The left drive wheel of a service robot hangs on a swinging bracket that carries its gearmotor, 300 a year, close above wet floors. The datum is where the axle meets the gearhead's mounting face (mm): the gearhead has a 32 pilot and four M5 threads on a 46 circle, and with its motor, 57 across, reaches 111 inboard. A 10 mm pivot pin lies 95 behind and 29 below, in a bushed block from 0.3 to 59.7 inboard; a 26 mm spring presses down with 149 N around a 10 mm post, 50 behind and 30 inboard, its foot 45 below. The bracket swings 3.5 degrees down and 7.5 up; the tyre pushes up with 110 N, 28 outboard, the motor reacts 8 N m at peak, the hub starts 9 outboard, and the chassis plate's underside is 11 below the axle, its edge 3 inboard, but notched for the motor to 115 inboard from 34 behind the axle to 35 ahead.

Gearhead, spring and pin can all be held by one folded U: a web under the motor and a cheek at either side of the pivot block. I cut it from 4 mm S235, bend it and powder-coat it.

The outer cheek rises past the edge of the chassis plate and bolts to the gearhead. At 4 mm thick it leaves 5 mm to the hub. The inner cheek would cross the motor, so it stops 34 behind the axle, about 6 mm clear. Its top edge slopes down toward the front and stays at least 3 mm under the chassis plate at full upward swing.

The tyre runs outboard of the pivot and twists the bracket. 110 N x 58 mm is 6.4 N m, and the two pin eyes, 64 apart, take it as 100 N each. The eyes are reamed in line after bending, because bending alone would not keep them true.

The web has a 16 x 11 slot, so the post stays free as the bracket tilts.

The part in CadQuery (millimetres):

```python
"""Left swing bracket."""

import math
import cadquery as cq

WHEEL_D = 150
AXLE_X, AXLE_Z = 40, WHEEL_D / 2  # between the centres of mass of the empty and the loaded robot
MOTOR_FACE, CHEEK_IN, SWING_T, WEB_Z = 142, 78, 4, 26
SWING_L = 95
PIVOT_Z = 46
PIN_D = 10
WEB_TAIL, INNER_NOSE, CHEEK_HALF, LUG_R = -68, -34, 30, 11  # along x from the axle; round the gearhead; round the pin
CHEEK_OUT = MOTOR_FACE + SWING_T
SWING_Y = (CHEEK_IN + CHEEK_OUT) / 2
POST_X = -10
POST_ROD = 10
POST_SLOT = 16
GEAR_PILOT = 32
GEAR_PCD = 42

t, face, tail = SWING_T, CHEEK_OUT - SWING_Y, -SWING_L - LUG_R
arm_low, arm_high, top = (z - WEB_Z for z in (PIVOT_Z - LUG_R, PIVOT_Z + LUG_R, AXLE_Z + CHEEK_HALF))
relief = face - 3 * t
bend_y, bend_z = face - 2 * t, 2 * t  # the axis of a bend, whose inner radius is one thickness


def knee(side, nose):
    """The bend between the web and a cheek, from the web's tail to the cheek's nose."""
    c = math.sqrt(0.5)
    return (
        cq.Workplane("YZ", origin=(WEB_TAIL, 0, 0))
        .moveTo(side * bend_y, 0)
        .threePointArc((side * (bend_y + 2 * t * c), bend_z - 2 * t * c), (side * face, bend_z))
        .lineTo(side * (face - t), bend_z)
        .threePointArc((side * (bend_y + t * c), bend_z - t * c), (side * bend_y, t))
        .close()
        .extrude(nose - WEB_TAIL)
    )


def cheek(y, nose, upper):
    """A cheek above its bend, with its face of greater y at y; upper is its outline from the nose to the arm."""
    c = math.sqrt(0.5)
    r = arm_low - bend_z
    return (
        cq.Workplane("XZ", origin=(0, y, 0))
        .moveTo(WEB_TAIL - r, arm_low)
        .threePointArc((WEB_TAIL - r + r * c, bend_z + r * c), (WEB_TAIL, bend_z))
        .lineTo(nose, bend_z)
        .polyline([*upper, (tail, arm_high), (tail, arm_low)], includeCurrent=True)
        .close()
        .extrude(t)
        .edges("|Y")
        .filter(lambda e: e.Center().z > arm_low + 1 or e.Center().x < WEB_TAIL - 2)
        .fillet(9)
    )


# A web under the motor, an outer cheek for the gearhead and an inner one; both run back to the pin.
# The origin lies under the axle, in the web's middle.
web = (
    cq.Workplane("XY")
    .polyline([
        (CHEEK_HALF, 0), (CHEEK_HALF, bend_y), (WEB_TAIL, bend_y), (WEB_TAIL, -bend_y),
        (INNER_NOSE, -bend_y), (INNER_NOSE, -relief), (0, -relief),
    ])
    .close()
    .moveTo(POST_X - AXLE_X, 0)
    .slot2D(POST_SLOT, POST_ROD + 1)
    .extrude(t)
)
outer = cheek(face, CHEEK_HALF, [(CHEEK_HALF, top), (-CHEEK_HALF, top), (WEB_TAIL - 10, arm_high)])
inner = cheek(t - face, INNER_NOSE, [(INNER_NOSE, arm_high - 4)])

gear_holes = (
    cq.Workplane("XZ", origin=(0, 0, AXLE_Z - WEB_Z))
    .circle(GEAR_PILOT / 2 + 0.15)
    .polarArray(GEAR_PCD / 2 + 2, 45, 360, 4)
    .circle(2.75)
    .extrude(face + 1, both=True)
)
pin_holes = (
    cq.Workplane("XZ", origin=(-SWING_L, 0, PIVOT_Z - WEB_Z))
    .circle(PIN_D / 2)
    .extrude(face + 1, both=True)
)

result = (
    web.union(knee(1, CHEEK_HALF))
    .union(knee(-1, INNER_NOSE))
    .union(outer)
    .union(inner)
    .cut(gear_holes)
    .cut(pin_holes)
)
```
